- The board that a fallen person of 100 kg pulls the upper body onto, and that then rises with them.
- Datum: centre of the board, x across, y to the rear.
- Four legs hinge below it at x ±226, y ±115. Their brackets reach x ±238 and have screw holes at x ±188 and ±226.
- Two handles on top at x ±226, with feet at y −115 and 35, each loaded with 500 N downward. The front foot may share the bracket's fastener.
- A switch box on top, 56 × 120 mm, centred at (218, 112), with screws at x 197 and 239, y 59 and 165.
- A cable gland from below at (218, 156): M16, 15 mm of thread, with a 22 mm nut that must not turn and must stay below the top.
- The lift tips if weight acts beyond x ±273 or, allowing for lean, y ±235.
- Indoors. One a year.

The edge must stay inside the tipping lines even with all the weight on it, so the board is 500 × 352 mm. That still covers the brackets and the switch box.

Plywood is light and takes screws from both faces. With 1000 N across the middle of the 452 mm span, 15 mm sees 113 N m over 352 × 15²/6 = 13,200 mm³, or 8.6 MPa.

At each front leg one through hole serves both bracket and handle, so a pull on the handle's front foot goes straight into the leg. The rear bracket and rear handle screws go into M5 threaded inserts, in holes 12 mm deep that leave the opposite face whole. Small pilots take the other screws.

The gland's nut drops into a 30 × 22.5 mm pocket, 6 mm deep, which keeps it from turning and lets the box sit flat. The top edge has a 2 mm chamfer, because the user slides over it. A router cuts the top and outline, then the board is turned over for the bracket holes.

The model, in CadQuery:

```python
"""Platform."""

import cadquery as cq

WHEELBASE = 230
PLY = 15
PILOT = {2.9: 2, 3.5: 2.4, 4: 2.6, 4.2: 2.8, 5: 3.3, 5.5: 3.8, 6: 4}  # drill for each screw diameter
BRACKET_HOLES = 38
ACT_X = 226
PLATFORM_L, PLATFORM_W = 500, 352
HANDLE_SPAN = 150
INSERT_PILOT = 7.5
PLATFORM_EDGE = 2  # chamfer round the top
BOX_AT = (218, 112)
BOX_HOLES = (106, 42)
GLAND_AT = (BOX_AT[0], 156)
GLAND_HOLE = 16.4
GLAND_POCKET, GLAND_POCKET_R, GLAND_POCKET_DEEP = (30, 22.5), 4, 6  # keeps the gland's nut from turning
CORNERS = [(-1, -1), (1, -1), (-1, 1), (1, 1)]  # front left, front right, rear left, rear right


def grid(size, x=0, y=0):
    """The four corners of a hole pattern about (x, y)."""
    return [(x + i * size[0] / 2, y + j * size[1] / 2) for i, j in CORNERS]


AXLES_Y = (-WHEELBASE / 2, WHEELBASE / 2)
HANDLE_SCREWS, HANDLE_INSERTS, BRACKET_INSERTS = ([(x, y) for x in (-ACT_X, ACT_X)] for y in (AXLES_Y[0], AXLES_Y[0] + HANDLE_SPAN, AXLES_Y[1]))
BRACKET_SCREWS = grid((2 * (ACT_X - BRACKET_HOLES), WHEELBASE))
BOX_SCREWS = grid(BOX_HOLES[::-1], *BOX_AT)
PLY_PILOT = 12  # depth
CLEAR_5 = 5.5

gland_pocket = (
    cq.Workplane("XY", origin=(*GLAND_AT, PLY - GLAND_POCKET_DEEP))
    .box(*GLAND_POCKET, GLAND_POCKET_DEEP, centered=(True, True, False))
    .edges("|Z")
    .fillet(GLAND_POCKET_R)
)
bracket_screws = cq.Workplane("XY").pushPoints(BRACKET_SCREWS).circle(PILOT[4.2] / 2).extrude(PLY_PILOT)
bracket_inserts = cq.Workplane("XY").pushPoints(BRACKET_INSERTS).circle(INSERT_PILOT / 2).extrude(PLY_PILOT)

platform = (
    cq.Workplane("XY")
    .box(PLATFORM_L, PLATFORM_W, PLY, centered=(True, True, False))
    .faces(">Z")
    .edges()
    .chamfer(PLATFORM_EDGE)
    .cut(gland_pocket)
    .cut(bracket_screws)
    .cut(bracket_inserts)
    .faces(">Z")
    .workplane(origin=(0, 0, PLY))
    .pushPoints([GLAND_AT])
    .hole(GLAND_HOLE)
    .pushPoints(HANDLE_SCREWS)
    .hole(CLEAR_5)
    .pushPoints(HANDLE_INSERTS)
    .hole(INSERT_PILOT, PLY_PILOT)
    .pushPoints(BOX_SCREWS)
    .hole(PILOT[3.5], PLY_PILOT)
)

result = platform
```
